We need a 10 litre tank for crop spray under a drone's hub. Its datum is the centre of the seat plane, y forward: rubber seats touch it at (±76, ±115), and foam pads press on its top 125 mm higher. Upright legs of 18 mm stand at (±115, ±115); from 106 mm above the seats upward, sockets 25 mm across hold them. Folded front arms, 36 mm thick, hang at (±100, 173). The hub overhead reaches 175 mm to the rear, and filling is done from behind it. The outlet faces down at the centre, its mouth 51 mm below the seats; both closures are caps for a 40 mm thread of 4 mm pitch. Under 0.2 litres may remain at 10 degrees nose down. Sun, farm chemicals, -10 to 70 °C; 300 a year.

Three hundred a year of a large hollow shape points to rotomoulding in HDPE, which stands farm chemicals. The two mould halves part along the centre plane, and the wall is 3 mm.

A box between the legs would hold under half the volume at this height. So the plan is a cross, 254 mm wide and 300 mm long, whose notches clear the legs by 6 mm and the leg sockets by 3 mm. For that the arms of the cross are 200 mm wide. At 204 mm the sockets would clear by only 1 mm, and moulding tolerance and heat can take up more than that, so the tank could bind between them. The narrower arms cost about 0.1 litres. A nose 154 mm wide runs forward to 280 mm and passes between the folded arms with a few millimetres to spare. Capacity is an estimated 10.2 litres, to be checked by filling.

The nose floor rises 12 degrees, so at 10 degrees nose down it still falls 2 degrees toward a broad funnel above the outlet neck. But 32 mm of level floor lies between the two, and then dams a puddle 5.5 mm deep that reaches to the nose's tip: about 510 mm² in section by 150 mm wide, or 0.08 litres, within the 0.2 allowed. The filler stands on a spout 210 mm to the rear, clear of the hub. A 12 mm hole in the nose's top takes a vent, or air would be trapped there during filling. Large radii, 18 to 28 mm on the main edges, help the powder coat evenly.

CAD program (CadQuery, mm):

```python
"""Tank. Here z counts from the ground: the seat plane, the brief's datum, lies at z = 232."""

import math
import cadquery as cq

HUB_Z = 362
LEGS = ((1, 1), (-1, 1), (-1, -1), (1, -1))
RAIL_Z = 220
SLEEVE_D = 24
TANK_LOW, TANK_TOP, TANK_WALL = RAIL_Z + SLEEVE_D / 2, 357, 3
TANK_W, TANK_L, TANK_BELLY, TANK_CORNER, TANK_NOTCH, TANK_SHOULDER, TANK_HEEL = 200, 300, 254, 28, 9, 24, 18  # the cross clears the leg sockets by 3
TANK_NOSE, TANK_NOSE_W = 280, 154  # the front holds the rest of the 10 litres, between the folded nose arms
CHIN_Y, CHIN_SLOPE, CHIN_BEND = 128, 12, 60  # its floor falls toward the funnel, also at 10 degrees nose down, when a puddle stays at the bend
BREATHER_Y, BREATHER_HOLE = 195, 12  # lets out the air above the spout's root
FUNNEL_D, FUNNEL_FOOT, FUNNEL_Z, FUNNEL_KNEE = 196, 64, 200, (88, 214)
FILLER_Y, SPOUT_W, SPOUT_TOP, SPOUT_ROOT, SPOUT_LIP, SPOUT_EDGE = -210, 56, 331, (272, 318), 308, 5
NECK_D = 37
NECK_L = 19
NECK_BORE = 32
NECK_THREAD_D = 40
NECK_PITCH = 4
NECK_CREST = 1.2
NECK_FLANK = 15
NECK_FIRST = -14


def polar(r, degrees):
    return r * math.cos(math.radians(degrees)), r * math.sin(math.radians(degrees))


def rod(d, start, end):
    """A cylinder between two stations along Z."""
    return cq.Workplane("XY", origin=(0, 0, start)).circle(d / 2).extrude(end - start)


def both(width):
    return -width / 2, width / 2


def outline(*points):
    """A polygon, such as the half section (radius, height) of a round piece; a third number rounds that corner."""
    sketch = cq.Sketch().polygon([p[:2] for p in (*points, points[0])])
    for p in points:
        if len(p) > 2:
            sketch = sketch.reset().vertices(cq.selectors.NearestToPointSelector((*p[:2], 0))).fillet(p[2])
    return sketch.reset()


FILLER = cq.Location((0, FILLER_Y, SPOUT_TOP + NECK_L), (0, 0, 1), 90)
DRAIN = cq.Location((0, 0, FUNNEL_Z - NECK_L), (1, 0, 0), 180) * cq.Location((0, 0, 0), (0, 0, 1), 90)


def neck_turn(d, crest):
    """One turn of the necks' trapezoidal thread."""
    root = NECK_D / 2 - 0.5
    foot = crest + 2 * (d / 2 - root) * math.tan(math.radians(NECK_FLANK))
    helix = cq.Wire.makeHelix(NECK_PITCH, NECK_PITCH, d / 2)
    return (
        cq.Workplane("XZ")
        .polyline([(root, -foot / 2), (d / 2, -crest / 2), (d / 2, crest / 2), (root, foot / 2)])
        .close()
        .sweep(helix, isFrenet=True)
    )


def tank_body(inset):
    """The tank's outer form, or the room inside a wall of that thickness."""
    root, lip = 10 - TANK_L / 2, FILLER_Y - SPOUT_W / 2 - 1
    side = outline(
        (root, SPOUT_ROOT[0] + inset),
        (root, SPOUT_ROOT[1] - inset),
        (FILLER_Y + SPOUT_W / 2, SPOUT_TOP - inset, 12 - inset),
        (lip, SPOUT_TOP - inset),
        (lip, SPOUT_LIP + inset),
    )
    width = SPOUT_W - 2 * inset
    spout = (
        cq.Workplane("XY", origin=(0, FILLER_Y / 2, TANK_LOW))
        .slot2D(-FILLER_Y + width, width, 90)
        .extrude(TANK_TOP - TANK_LOW)
        .intersect(cq.Workplane("YZ").placeSketch(side).extrude(SPOUT_W, both=True))
        .edges()
        .filter(lambda e: e.BoundingBox().ylen > 0.1)
        .fillet(SPOUT_EDGE - inset)
    )

    floor, height = TANK_LOW + inset, TANK_TOP - TANK_LOW - 2 * inset
    cross, belly, nose = [
        cq.Workplane("XY", origin=(0, y, floor)).rect(w, l).extrude(height).edges("|Z").fillet(TANK_CORNER)
        for w, l, y in ((TANK_W, TANK_L, 0), (TANK_BELLY, TANK_W, 0), (TANK_NOSE_W, TANK_NOSE, TANK_NOSE / 2))
    ]
    body = cross.union(belly).union(nose)
    notches = [(sx * TANK_W / 2, sy * TANK_W / 2) for sx, sy in LEGS] + [(x, TANK_L / 2) for x in both(TANK_NOSE_W)]
    uprights = body.edges("|Z")
    body = body.newObject(
        [uprights.edges(cq.selectors.NearestToPointSelector((x, y, floor + height / 2))).val() for x, y in notches]
    ).fillet(TANK_NOTCH)
    if inset:
        body = body.faces(">Z").wires().toPending().offset2D(-inset).extrude(-height, combine=False)

    knee, (run, rise) = CHIN_Y - inset * math.tan(math.radians(CHIN_SLOPE / 2)), polar(TANK_NOSE, CHIN_SLOPE)
    profile = outline(
        (-TANK_L, floor),
        (knee, floor, CHIN_BEND - inset),
        (knee + run, floor + rise),
        (knee + run, HUB_Z),
        (-TANK_L, HUB_Z),
    )
    body = body.intersect(cq.Workplane("YZ").placeSketch(profile).extrude(TANK_BELLY, both=True))
    body = body.edges(">Z").fillet(TANK_SHOULDER - inset)
    under = [e for f in body.faces().vals() if f.normalAt().z < -0.5 for e in f.Edges()]
    rim = [e for e in under if sum(e.isSame(other) for other in under) == 1]
    body = body.newObject(rim).fillet(TANK_HEEL - inset)

    back = inset - TANK_L / 2
    body = (
        body.union(spout)
        .edges(
            cq.selectors.BoxSelector(
                (-SPOUT_W / 2 - 1, back - 0.01, SPOUT_ROOT[0]), (SPOUT_W / 2 + 1, back + 0.01, SPOUT_TOP)
            )
        )
        .fillet(3 + inset)
    )

    neck, flare, root, brim = NECK_D / 2 - inset, NECK_D / 2 + 2, 1 + inset, FUNNEL_D / 2 - 0.6 * inset
    funnel = outline(
        (0, FUNNEL_Z - NECK_L + inset),
        (neck, FUNNEL_Z - NECK_L + inset),
        (neck, FUNNEL_Z + inset, root),
        (FUNNEL_FOOT / 2 - inset / 4, FUNNEL_Z + inset, 12 - inset),
        (FUNNEL_KNEE[0] - 0.65 * inset, FUNNEL_KNEE[1] + 0.85 * inset, 12 - inset),
        (brim, TANK_LOW + inset),
        (brim, TANK_LOW + 10),
        (0, TANK_LOW + 10),
    )
    body = body.union(cq.Workplane("XZ").placeSketch(funnel).revolve(360, (0, 0, 0), (0, 1, 0)))
    filler = outline(
        (0, SPOUT_TOP - 6),
        (flare, SPOUT_TOP - 6),
        (flare, SPOUT_TOP - inset),
        (neck, SPOUT_TOP - inset, root),
        (neck, SPOUT_TOP + NECK_L - inset),
        (0, SPOUT_TOP + NECK_L - inset),
    )
    body = body.union(
        cq.Workplane("XZ", origin=(0, FILLER_Y, 0)).placeSketch(filler).revolve(360, (0, 0, 0), (0, 1, 0))
    )
    if not inset:
        rib = neck_turn(NECK_THREAD_D, NECK_CREST).val()
        ribs = [
            rib.moved(end * cq.Location((0, 0, NECK_FIRST + n * NECK_PITCH))) for end in (FILLER, DRAIN) for n in range(2)
        ]
        body = body.union(cq.Workplane("XY").newObject(ribs))
    return body


tank = tank_body(0).cut(tank_body(TANK_WALL))
neck_bore = rod(NECK_BORE, -NECK_L - 2 * TANK_WALL, 1).val()
for end in (FILLER, DRAIN):
    tank = tank.cut(cq.Workplane(obj=neck_bore.moved(end)))
tank = tank.cut(rod(BREATHER_HOLE, -2 * TANK_WALL, 1).translate((0, BREATHER_Y, TANK_TOP)))

result = tank
```
